A robot's wheel arm is a 5 mm steel plate that must swing freely on a fixed 12 mm pin. Your part is the hub between them.

The plate sits at the middle of the hub and has a 22.2 mm hole. It must stand square to the pin, since the wheel's alignment depends on it. At each end goes a bronze flange bush: 12 bore, 16 outside, 12 long including a 2 mm flange. The bracket's legs are 68 mm apart inside. Allow about 0.8 mm of total end play over the flanges.

The wheel hangs to one side, so the hub sees a couple of up to 21 N m across the pin. The swing is only a few degrees, in damp surroundings. Make 60 a year.

The hub is joined to a steel plate for good and carries a couple, so I weld it, and choose mild steel for that. It is turned from bar, with the bore left 0.3 mm small. Once welded, hub and plate are zinc-plated against the damp. Only then is the hub reamed through at 16 mm, which puts both bushes in one line: a bore finished earlier would be pulled by the weld's heat and narrowed by the zinc.

The length follows from the bracket: 68 less two 2 mm flanges and 0.8 of play is 63.2 mm. The bushes' middles then lie about 55 mm apart, and 21 N m becomes some 380 N on each, under 3 MPa on the bronze. The outside is 22 mm, which leaves a 3 mm wall.

The plate's hole has 0.2 mm of clearance. Over 5 mm of thickness that alone would let the hub lean by 2.3 degrees during welding. A collar, 28 mm in diameter and 4 mm wide, therefore bears on the plate's face. It squares the hub, and its place, 34.1 mm from one end, centres the plate.

The model, in CadQuery:

```python
"""Pivot sleeve. Its collar places it and holds it square on the swing plate while it is welded."""

import cadquery as cq

SWING_T = 5
STAND_GAP = 68
PIVOT_PLAY = 0.4
SLEEVE_D = 22
SLEEVE_COLLAR = (28, 4)
BUSH_D = 16
BUSH_FLANGE = 2
SLEEVE_L = STAND_GAP - 2 * (BUSH_FLANGE + PIVOT_PLAY)

SLEEVE_SEAT = (SLEEVE_L + SWING_T) / 2

collar = (
    cq.Workplane("XY")
    .workplane(offset=SLEEVE_SEAT)
    .circle(SLEEVE_COLLAR[0] / 2)
    .extrude(SLEEVE_COLLAR[1])
)

result = (
    cq.Workplane("XY")
    .circle(SLEEVE_D / 2)
    .extrude(SLEEVE_L)
    .union(collar)
    .faces(">Z")
    .workplane()
    .hole(BUSH_D)
    .faces("<Z or >Z")
    .edges()
    .chamfer(0.5)
)
```
